- Covers the front of the upper part of a spinning 140 mm knife, between blade and meat.
- Datum: the knife's axis at the blade's front face. "Up" is square to the axis.
- It joins the front rim of a stainless hoop around the upper half of the blade: inside radius 75.5 mm, outside 78.5 mm.
- Hoop and cover shift together along the axis with the slice setting. The rim lies from 3.4 to 13.5 mm in front of the datum.
- The screw that holds the blade spins with it. Its head is 20 mm across, centred on the axis, and stands 3 mm in front of the datum.
- The meat touches the edge 70 mm below the axis. From there its surface leans away from the blade's plane by 12° at worst, and must not rub on the cover.
- Loads: thrown scraps and a careless hand.
- Fat, brine, daily washing. 300 a year.

The cover should come down as far as the meat and the blade's screw permit. I find the meat's line first. At a height v above the axis the meat is (70 + v) × tan 12° in front of the blade.

In the foremost setting a 1.5 mm plate on the hoop reaches 13.5 + 1.5 = 15.0 mm. Level with the axis the meat is at 14.9 mm and would rub. At v = 6 it is at 16.2 mm, which leaves just over 1 mm. Higher up the gap only grows. For the meat alone, the lower edge could be a straight cut 6 mm above the axis.

That would come too close to the blade's screw. In the rearmost setting the cover's back is only 3.4 − 3 = 0.4 mm in front of the spinning head, which reaches 10 mm above the axis, and warp from the weld or a push by hand can close that. The lower edge is therefore cut 12 mm above the axis. It passes 2 mm above the head, and the meat is 17.4 − 15.0 = 2.4 mm away.

The rest is a circle of 78.5 mm radius, flush with the outside of the hoop. Its edge covers the whole 3 mm rim and gives an outside seam to weld.

With the edge at 12 mm a 2 mm plate would also clear the meat, by 17.4 − 15.5 = 1.9 mm, but 1.5 mm of 304 is stiff enough across this span. It is laser cut and stays flat.

CAD program (CadQuery, mm):

```python
"""Guard face.

z is the knife's axis, toward the meat, and y is up. The blade's front face lies at z = 38.5.
The cover is drawn in a middle setting, with its back 10.3 in front of that face.
"""

import math

import cadquery as cq

SKIN = 1.5
HOUSING_R = 75
GUARD_R = HOUSING_R + 0.5
GUARD_T = 3
GUARD_Z = (27, 48.8)
GUARD_FACE = 12

outer = GUARD_R + GUARD_T
half_width = math.sqrt(outer**2 - GUARD_FACE**2)

# it ends high enough to clear the blade's screw, and meat that leans 12 degrees from the blade's plane
face = (
    cq.Workplane("XY", origin=(0, 0, GUARD_Z[1]))
    .moveTo(-half_width, GUARD_FACE)
    .lineTo(half_width, GUARD_FACE)
    .threePointArc((0, outer), (-half_width, GUARD_FACE))
    .close()
    .extrude(SKIN)
)

result = face
```
